You are closing the inner end of a pool robot's scrubbing roller. The roller is a PVC tube, 75 mm outside and 71 mm inside, under a sponge sleeve that begins 3 mm from the tube's end. Let z = 0 be that end, positive into the tube.

The tube has a notch 12 mm wide and 12 mm deep at its end, and two 6.5 mm holes through its wall at z = 16, a quarter turn either side of the notch. The cap must turn with the tube and come off for a new sponge.

It also holds a clip-in bush that runs on the axle. The bush needs a 14 mm bore from z = -1.5 to z = 3.1, open behind, and a flat face for its 19 mm collar. It brings 55 N when the robot is set down.

A fixed bracket stands at z = -6.6, its 17 mm hub at z = -4. The roller must fill with water and lose its air quickly. 16,000 a year.

The cap has three jobs: carry the bush, turn with the tube and let air out. Acetal suits the snap fit, since its tongues can bend many times.

A spigot 70.7 mm across goes 20 mm into the tube. Two tongues, 10 mm wide and freed by slits, carry round buttons that stand 0.7 mm into the tube's holes. They are ramped toward the spigot's end, so the cap pushes in by hand. The buttons only hold it axially; a lug 11.7 mm wide in the notch takes the torque.

The flange is 82 mm across, 3.5 mm proud of the tube, which keeps the sponge from creeping off. It is 3 mm thick and leaves 3.6 mm to the bracket. The hub's face is sunk by 1.5 mm, so the bush's collar hardly stands out.

Six ribs join hub and spigot, and between them six 8 mm holes let air and water pass. Two slides form the buttons.

The model, in FreeCAD:

```python
"""Roller cap. Shuts the inner end of a roller; z = 0 lies on the tube's end."""

import math
import FreeCAD as App
import Part
from FreeCAD import Vector

RIB_DRAFT = 0.6
TUBE_D = 75
TUBE_WALL = 2
NOTCH_W = 12
NOTCH_DEPTH = 12
SPIGOT_D, SPIGOT_LENGTH = TUBE_D - 2 * TUBE_WALL - 0.3, 20
BUTTON_D = 6
BUTTON_AT = 16
BUTTON_BARB = 0.7
TONGUE_W = 10
FLOOD_D, FLOOD_R = 8, 27  # holes that let the air out of the rollers
FLANGE_T = 3
CAP_D = 82
HUB_D = 20
BUSH_D = 14
BUSH_SEAT = 4.6
CAP_RECESS = 1.5

ORIGIN = Vector(0, 0, 0)
X_AXIS = Vector(1, 0, 0)
Z_AXIS = Vector(0, 0, 1)


def tan(degrees):
    return math.tan(math.radians(degrees))


def corners(x, y):
    return [(a * x, b * y) for a in (-1, 1) for b in (-1, 1)]


def revolved(profile):
    """Revolves (r, z) corners about z."""
    points = [Vector(r, 0, z) for r, z in profile]
    section = Part.Face(Part.makePolygon(points + points[:1]))
    return section.revolve(ORIGIN, Z_AXIS, 360)


def rib(length, width, height, draft=RIB_DRAFT):
    """A drafted rib or slot at the origin; a negative height hangs down."""
    less = abs(height) * tan(draft)
    x, z = length / 2, width / 2
    block = Part.makeWedge(-x, 0, -z, less - z, less - x, x, abs(height), z, z - less, x - less)
    return block.rotated(ORIGIN, X_AXIS, 90 if height > 0 else -90)


def spigot_buttons(r, crest):
    """Two round buttons, ramped toward the spigot's end."""
    near, far = BUTTON_AT - BUTTON_D, BUTTON_AT + BUTTON_D / 2 + 0.5
    ring = revolved([(r - 1.5, near), (crest, near), (crest, BUTTON_AT - 1.5), (r - 0.8, far), (r - 1.5, far)])
    return ring.common(Part.makeCylinder(BUTTON_D / 2, TUBE_D, Vector(0, -TUBE_D / 2, BUTTON_AT), Vector(0, 1, 0)))


def roller_spigot():
    """The ring that goes into the roller tube from z = 0: a lug drives the tube by its notch, and buttons on two tongues snap into its holes"""
    r, length, crest = SPIGOT_D / 2, SPIGOT_LENGTH, TUBE_D / 2 - TUBE_WALL + BUTTON_BARB
    spigot = revolved([(r - 2.6, 0), (r, 0), (r - 0.2, length - 1), (r - 0.9, length), (r - 2.3, length)])
    lug = rib(2.6, NOTCH_W - 0.3, NOTCH_DEPTH - 4).translated(Vector(TUBE_D / 2 - 1.8, 0, 0))
    spigot = spigot.fuse(lug)
    for x, y in corners(TONGUE_W / 2 + 1, r - 1.5):
        spigot = spigot.cut(rib(2, 6, 0.5 - SPIGOT_LENGTH).translated(Vector(x, y, length)))
    return spigot.fuse(spigot_buttons(r, crest))


face = CAP_RECESS - FLANGE_T
cap = revolved([(0, face), (HUB_D / 2 + 2, face), (HUB_D / 2 + 4, -FLANGE_T), (CAP_D / 2, -FLANGE_T), (CAP_D / 2, 0), (HUB_D / 2 + 5, 0), (HUB_D / 2 + 3, CAP_RECESS),
                (HUB_D / 2, CAP_RECESS), (HUB_D / 2 - 0.1, face + BUSH_SEAT), (0, face + BUSH_SEAT)])
cap = cap.fuse(roller_spigot())

spoke = rib((SPIGOT_D - HUB_D) / 2 - 1, 2, face + BUSH_SEAT - 0.3)
spoke.translate(Vector((HUB_D + SPIGOT_D) / 4 - 1, 0, 0))
cap = cap.multiFuse([spoke.rotated(ORIGIN, Z_AXIS, 15 + 60 * i) for i in range(6)])

cap = cap.cut(Part.makeCylinder(BUSH_D / 2, BUSH_SEAT, Vector(0, 0, face)))
flood = Part.makeCylinder(FLOOD_D / 2, FLANGE_T, Vector(FLOOD_R, 0, -FLANGE_T))
for i in range(6):
    cap = cap.cut(flood.rotated(ORIGIN, Z_AXIS, 45 + 60 * i))

result = cap.removeSplitter()
Part.show(result)
```
